We need 40,000 shafts a year for the scrubbing rollers of a pool robot. Each carries one half roller and its pinion, at 120 rpm under chlorinated water with sand in it.

Measure along the shaft from the robot's middle plane, in mm. A plain bush of 8 bore supports it from 0.5 to 6; the other shaft's end faces it across the middle plane. The hubs fill 6.5 to 175.5 without gaps: two roller cores, an end disc and the pinion. Their bores are 8.03 round with a flat that leaves 7.03. The pinion's sleeve runs in a second bush, which ends at 154.5, and its teeth are centred at 170.3.

A jammed roller puts 1.1 N m on the pinion, at a pitch radius of 14.9. The hubs must be held tight along the shaft, yet the pinion has to come off from outside.

Sand and chlorine rule out plain steel, so the shaft is turned from 316 stainless bar, 8 mm across and 174.7 mm long.

One flat, 7 mm across, is milled from 6.5 mm outward to the end. It drives all four hubs in a single cut. The round part left inside runs in the bush, and the step where the flat begins is the shoulder that the hubs are clamped against. No clip or groove is needed.

The outer end is tapped M4, 12 mm deep. The shaft stops 0.3 mm short of the last hub, so that a washer presses on the pinion and not on the steel.

In a jam the tooth force is about 80 N, 16 mm outside the bush. Taken as 7 mm round, the shaft sees under 40 MPa in bending (80 x 16 / 33.7), far below what the steel bears. Both ends have 0.5 mm chamfers for assembly.

CAD program (build123d, mm):

```python
"""Brush shaft. z runs outward from its inner end, which lies 0.5 from the robot's middle plane; the places in SHAFTS are measured from that plane."""

import math
from itertools import accumulate
from build123d import *

GEAR_Y = 109.5
HULL_BUSH_Y = 133
PULLEY_Y = 134.3
SHAFT_END_Y = 175.5
FACE_W = 10.5
SHAFT_D = 8
SHAFT_FLAT = 7
CORE_Y = 6.5


def tan(a):
    return math.tan(math.radians(a))


def outline(*runs, steps=None):
    """A closed sketch. A point is a corner, a list of points a smooth curve, and a list of three an arc; lines join them. The sections of a loft share their curve's steps."""
    edges, ends = [], []
    for run in runs:
        points = [Vector(p) for p in (run if isinstance(run, list) else [run])]
        if len(points) > 1:
            edges.append(Edge.make_three_point_arc(*points) if len(points) == 3 else Edge.make_spline(points, parameters=steps and [0, *accumulate(steps)]))
        ends.append((points[0], points[-1]))
    edges += [Edge.make_line(a[1], b[0]) for a, b in zip(ends, ends[1:] + ends[:1]) if (a[1] - b[0]).length > 1e-6]
    face = Face(Wire.combine(edges)[0])
    return face if face.normal_at().Z > 0 else -face


def rounded(points, radius):
    face = outline(*points)
    return face.fillet_2d(radius, face.vertices())


def oblong(length, width, radius=0, at=(0, 0)):
    corners = [(at[0] + i * length / 2, at[1] + j * width / 2) for i, j in ((-1, -1), (1, -1), (1, 1), (-1, 1))]
    return rounded(corners, radius) if radius else outline(*corners)


def prism(face, start, end, plane=Plane.XY, draft=0):
    """An extrusion from one height to another, which narrows by its draft on the way."""
    with BuildPart() as made:
        extrude(plane.offset(start) * face, amount=abs(end - start), dir=plane.z_dir * math.copysign(1, end - start))
    if not draft:
        return made.part.solid()
    walls = [f for f in made.faces() if abs(f.normal_at().dot(plane.z_dir)) < 0.01]
    return made.part.solid().draft(walls, Plane(plane.offset(start).origin, z_dir=plane.z_dir * math.copysign(1, end - start)), draft)


def turned(*runs):
    """A revolve about z of an outline of (radius, z)."""
    return Solid.revolve(Plane.XZ * outline(*runs), 360, Axis.Z)


SHAFTS = {  # where each begins, where its flats run, and whether its inner end is tapped too
    "drive": (GEAR_Y + 0.3, [(GEAR_Y + 0.3, GEAR_Y + FACE_W), (PULLEY_Y, SHAFT_END_Y - 0.3)], True),
    "idler": (HULL_BUSH_Y - 9, [(PULLEY_Y, SHAFT_END_Y - 0.3)], False),
    "brush": (0.5, [(CORE_Y, SHAFT_END_Y - 0.3)], False)}
THREAD_DEPTH, DRILL_DEPTH, END_CHAMFER = 12, 15, 0.5


def tapped_hole(size, mouth_z, way):
    core, at = {4: 3.3, 5: 4.2}[size] / 2, lambda depth: mouth_z + way * depth
    return turned((0, at(0)), (size / 2, at(0)), (size / 2, at(THREAD_DEPTH)), (core, at(THREAD_DEPTH)), (core, at(DRILL_DEPTH)), (0, at(DRILL_DEPTH + core / tan(70))))


kind = "brush"

start, flats, both = SHAFTS[kind]
length = SHAFT_END_Y - 0.3 - start
with BuildPart() as shaft:
    Cylinder(SHAFT_D / 2, length, align=(Align.CENTER, Align.CENTER, Align.MIN))
    chamfer(shaft.edges().filter_by(GeomType.CIRCLE), END_CHAMFER)
    add([prism(oblong(SHAFT_D, SHAFT_D, at=(SHAFT_FLAT, 0)), a - start, b - start) for a, b in flats], mode=Mode.SUBTRACT)
    add([tapped_hole(4, length, -1)] + [tapped_hole(4, 0, 1)] * both, mode=Mode.SUBTRACT)

result = shaft.part
```
